Customers clip their own action camera to the nose of our quadcopter and set its angle by hand, from straight down to straight ahead. Your part is what the camera clips to. 100 a year.

Datum: the tilt axis, which runs across the aircraft; x forward, z up.
- Camera: 0.15 kg, centred 34 mm from the axis, 26 mm thick and 71 mm wide; its body begins 8.5 mm from the axis. It has two fingers, 3 mm thick with a 3.2 mm gap, rounded to 15 mm, with an M5 cross hole.
- A long M5 thumbscrew comes in from the left; its nut, 8 mm across flats and 4.7 mm high, must not turn.
- Behind is a flat plate with its face at x -16.5 and M3 bolts at (y, z) = (±17, 0). Keep its 17 mm air hole at z 18 open.

A landing puts 40 N down on the camera. Sun, rain and frequent clamping.

Three prongs, each 3 mm thick with 3.2 mm gaps, take the camera's two fingers between them. Squeezing gives four rubbing faces, and the prongs must flex a little to close. Nylon does that without cracking, and powder printing makes prongs, foot and nut seat as one piece.

The prongs are 15 mm high. The foot behind them is the weak place: a landing's 40 × 50 = 2,000 N mm levers on its lower edge and pulls each bolt with about 135 N. Over the 6.5 mm from bolt head to prong, that would bend a 3 mm foot to 135 × 6.5 / (15 × 3² / 6) = 39 MPa, of 48.

The foot is therefore 4 mm thick, which brings the 39 MPa down to about 22. It is 42 mm wide and as high as the prongs, with a bolt on each side of them. The bolts pass 4 mm of foot, 2 mm of plate and a 4 mm locknut, so M3 × 10 would end flush with the nut. The plate's designer is asked for M3 × 12.

When the camera looks ahead it stands up above the foot, with 1 mm to spare, and its back is 16.5 − 13 = 3.5 mm from the plate. A 3 mm frame round the air hole, as a continuation of the foot, would leave 0.5 mm of that.

With such a frame the camera all but shuts the air hole. Air gets in only through the 0.5 mm round the frame's window and past the camera's rounded lower edge, 75 mm² at most of the hole's 227. So there is no frame: the foot ends 7.5 mm above the axis, below the hole, and the whole 3.5 mm stays open between camera and plate, which gives some 180 of the 227 mm² at the sides and top of the hole. While the camera looks down, the hole is quite free.

A 5 mm boss on the right has a hexagon, 8.3 mm across, that keeps the nut from turning.

The model, in OpenSCAD:

```openscad
// Camera fork. The origin is on the tilt axis.

$fn = 96;
eps = 0.01;

M3_CLEAR = 3.4;
M5_CLEAR = 5.3;
PLATE_T = 2;
NOSE_PLATE_X = 83;
DAMPER_GAP = 8;
CAMERA_PLATE_X = NOSE_PLATE_X + PLATE_T + DAMPER_GAP;
TILT_X = 111.5;
// action-camera fingers, M5
FINGER_T = 3;
FINGER_GAP = 3.2;
FINGER_D = 15;
FORK_W = 42;
FORK_H = 15;
FORK_T = 4;
FORK_SCREW = 17;
FORK_NUT_BOSS = 5;
M5_AF = 8;

// Action-camera fingers about the y axis, rooted length behind it.
module fingers(length, places) {
    for (y = places)
        translate([0, y, 0])
            rotate([90, 0, 0])
                linear_extrude(FINGER_T, center = true)
                    difference() {
                        union() {
                            circle(d = FINGER_D);
                            translate([-length, -FINGER_D / 2])
                                square([length, FINGER_D]);
                        }
                        circle(d = M5_CLEAR);
                    }
}

FINGER_PITCH = FINGER_T + FINGER_GAP;
FORK_HALF = FINGER_PITCH + FINGER_T / 2;

reach = TILT_X - CAMERA_PLATE_X - PLATE_T;

module foot() {
    translate([-reach, 0, 0])
        rotate([90, 0, 90])
            linear_extrude(FORK_T)
                difference() {
                    // ends below the air inlet, which needs the room behind a camera that looks ahead
                    offset(r = 4) offset(delta = -4)
                        square([FORK_W, FORK_H], center = true);
                    for (x = [FORK_SCREW, -FORK_SCREW])
                        translate([x, 0])
                            circle(d = M3_CLEAR);
                }
}

module nut_seat() {
    translate([0, -FORK_HALF + eps, 0])
        rotate([90, 0, 0])
            linear_extrude(FORK_NUT_BOSS + eps)
                difference() {
                    circle(r = FINGER_D / 2 - 1);
                    circle(r = (M5_AF / 2 + 0.15) / cos(30), $fn = 6);
                }
}

union() {
    foot();
    fingers(reach, [-FINGER_PITCH, 0, FINGER_PITCH]);
    nut_seat();
}
```
